A steel ballast bar lies inside the port skid of an underwater vehicle. If it slid, the vehicle would tip nose-down. Your part keeps it back.

Measured from the skid tube's bow end, a closing plug reaches 21 mm in and the bar's front face is at 212.5 mm. The tube's bore is 29.5 mm, and everything is loaded from the bow through a mouth no narrower than that. The plug must always reach its own stop, so your part may never hold it off. Once home, the plug can take the push of your part and the bar; up to 2 mm of end play is fine.

The bar is 28.6 mm across and weighs 0.48 kg; allow for a knock of 10 g. The space is dry. When a customer changes equipment, the bar's length changes, and a new part is cut to suit on the bench. We need 50 a year.

The gap is 212.5 − 21 = 191.5 mm. I cut the filler to 190 mm, which leaves 1.5 mm of play. A saw that scatters by half a millimetre then still can't hold the plug off its stop, and the bar can't shift enough to upset the trim.

A plain sawn tube suits a piece that is re-cut for each trim. PVC tube of 28.575 mm outside diameter slides in the 29.5 mm bore with 0.9 mm to spare and meets the bar's rim squarely. It can't cock or slip past the bar.

The wall is 1.6 mm, a section of 136 mm². A 10 g knock from the bar is 0.48 × 98 = 47 N, or 0.35 MPa, so strength doesn't matter here. Weight does: the tube weighs about 36 g, where a solid PVC rod would weigh 170 g and move the trim forward. The space is dry, so it needs no paint.

The part in CadQuery (millimetres):

```python
"""Port filler. z runs aft from its own bow end, which lies 22.5 mm from the skid tube's bow end when the filler rests on the bar."""

import cadquery as cq

HULL_BOW, HULL_STERN = -232, 248
SKID_CAP_FLOOR = 7
PLUG_LENGTH = 21
PLUG_FLANGE = 2.5
SKID_SEAT = SKID_CAP_FLOOR + PLUG_FLANGE  # from a bow cap's crown to the end of its tube
SKID_LENGTH = HULL_STERN - HULL_BOW - SKID_SEAT - SKID_CAP_FLOOR  # the stern end is cemented home on its cap's floor
BALLAST_LENGTHS = (95, 76)
FILLER_D, FILLER_WALL, STERN_FILLER = 28.575, 1.6, 156  # 1 1/8 inch tube
FILLER_PLAY = 1.5  # behind the plug, so that it always seats on its flange
FILLER_LENGTHS = [SKID_LENGTH - PLUG_LENGTH - FILLER_PLAY - STERN_FILLER - length for length in BALLAST_LENGTHS]


def sleeve(outside, bore, start, end):
    return (
        cq.Workplane("XY")
        .workplane(offset=start)
        .circle(outside / 2)
        .circle(bore / 2)
        .extrude(end - start)
    )


length = FILLER_LENGTHS[0]

result = sleeve(FILLER_D, FILLER_D - 2 * FILLER_WALL, 0, length)
```
